On the inner side of each driven wheel of a transfer cart, a bearing locates the axle. This cover holds that bearing in its housing and keeps dirt out where the axle passes through. From the housing's outer face, 130 mm in diameter, the 90 mm bore runs 9 mm deep to the bearing's outer ring. Four M6 threads lie on a 110 mm circle. The axle is 45 mm there, and a shaft seal of 45 x 62 x 8 mm has to be carried. A circlip on the axle stands against the bearing and turns with it, reaching 31 mm from the axis. A gearbox begins 42 mm from the housing's face. Tyre grip can push the axle against the cover with 12 kN. The place is dusty and sometimes damp; 200 covers are needed a year.

The seal must run true to the axle, so the locating spigot and the seal's seat are turned in one chucking from S235 bar. The spigot is 89.95 mm, a close fit in the 90 mm bore, and 9 mm long, so it reaches the bearing's outer ring. Its 78 mm bore leaves the circlip free. Inside the bearing's 1 mm edge chamfer it still presses on a ring 5 mm wide: 12,000 N / 1,300 mm² = 9 MPa.

The flange is 130 mm across, like the housing, and 12 mm thick. That holds the 8 mm seal in a 62 mm seat behind a 2 mm outer lip, which stops it from being pushed out. The lip's bore is 48 mm, 1.5 mm clear of the axle all round. Four 6.6 mm holes take the screws, with 3 kN on each at the worst push. Zinc plating protects the outside; the seats are masked.

CAD program (build123d, mm):

```python
"""Seal cover. Its spigot holds the inner bearing, which locates the axle."""

import math
from build123d import *

CLEAR = {3: 3.4, 4: 4.5, 5: 5.5, 6: 6.6, 8: 9, 10: 11, 12: 13.5}  # clearance holes by thread
BEARING_D = 90
BEARING_W = 28
HOUSING_U = 85
HOUSING_D = 130
HOUSING_W = 46
COVER_SEAL_BORE = 45
COVER_SEAL_D = 62
BEARING_OUT = HOUSING_U + BEARING_W / 2
COVER_U = HOUSING_U + HOUSING_W / 2
COVER_T = 12
COVER_PCD = 110
COVER_ROOM = 78
COVER_SPIGOT, COVER_PLAY = COVER_U - BEARING_OUT, 0.05


def ring(diameter, count, start):
    return [(diameter / 2 * math.cos(a), diameter / 2 * math.sin(a)) for a in (math.radians(start + 360 * k / count) for k in range(count))]


COVER_HOLES = ring(COVER_PCD, 4, 45)


def half_section(points):
    """Half of a turned shape, as (radius, z)."""
    with BuildSketch(Plane.XZ) as section:
        Polygon(*points, align=None)
    return section.sketch


def cover_outside(spigot):
    radius = (BEARING_D - COVER_PLAY) / 2
    return [(radius - 0.5, -spigot), (radius, 0.5 - spigot), (radius, 0), (HOUSING_D / 2, 0), (HOUSING_D / 2, COVER_T - 1), (HOUSING_D / 2 - 1, COVER_T)]


SEAL_COVER_INSIDE = [(COVER_ROOM / 2, -COVER_SPIGOT), (COVER_ROOM / 2, 0), (COVER_SEAL_D / 2 + 1, 0), (COVER_SEAL_D / 2, 1), (COVER_SEAL_D / 2, COVER_T - 2),
                     (COVER_SEAL_BORE / 2 + 1.5, COVER_T - 2), (COVER_SEAL_BORE / 2 + 1.5, COVER_T)]

with BuildPart() as cover:
    revolve(half_section([*cover_outside(COVER_SPIGOT), *SEAL_COVER_INSIDE[::-1]]), Axis.Z)
    with Locations(*COVER_HOLES):
        Hole(CLEAR[6] / 2)

result = cover.part
```
